Before a robot's tool seats on its locating teeth, two of these pins must bring it into line.

- Each pin is held in a 3 mm hole through a steel ring 7 mm thick. It must not stand out at the back.
- The teeth's pitch plane lies 7 mm above the lowest point the pin may reach, and the ring's face 1.5 mm above that plane.
- The tool arrives up to 0.3 mm off to the side. Its hole will be made to suit the pin.
- Side load while docking: up to 50 N, at worst on the tip.
- The pin rubs in the tool's hole at every change.
- 600 a year, for indoor machines.

Rubbing at every tool change asks for a hard surface: steel C45, turned from both ends, hardened, ground and blackened.

The guiding part is 3.5 mm across and 8.5 mm long, which uses all the reach allowed. Its tip tapers to 1.5 mm over 2.5 mm. That catches a tool 1 mm off, three times the need, and the slope stays gentle.

The shank is 3.02 mm, a press fit in the 3 mm hole. It is 6 mm long, so it ends 1 mm inside the back of the ring. The step between the two diameters seats on the ring's face and fixes how far the pin stands out.

The shank is also the weakest section. With 50 N on the tip it sees 50 × 8.5 / 2.7 = 157 MPa, which hardened C45 bears easily.

The part in CadQuery (millimetres):

```python
"""Pilot pin."""

import cadquery as cq

EDGE = 0.3
PRESS = 0.02
COUPLING_Z = 7
DISH_Z = 1.5
PIN_D, PIN_L, PIN_TIP_D, PIN_TIP_L = 3.5, COUPLING_Z + DISH_Z, 1.5, 2.5
PIN_SHANK_D, PIN_SHANK_L = 3, 6

shank = (PIN_SHANK_D + PRESS) / 2
result = (
    cq.Workplane("XZ")
    .polyline([
        (0, 0), (PIN_TIP_D / 2, 0), (PIN_D / 2, PIN_TIP_L), (PIN_D / 2, PIN_L), (shank, PIN_L),
        (shank, PIN_L + PIN_SHANK_L - 2 * EDGE), (shank - EDGE, PIN_L + PIN_SHANK_L), (0, PIN_L + PIN_SHANK_L),
    ])
    .close()
    .revolve(360, (0, 0, 0), (0, 1, 0))
)
```
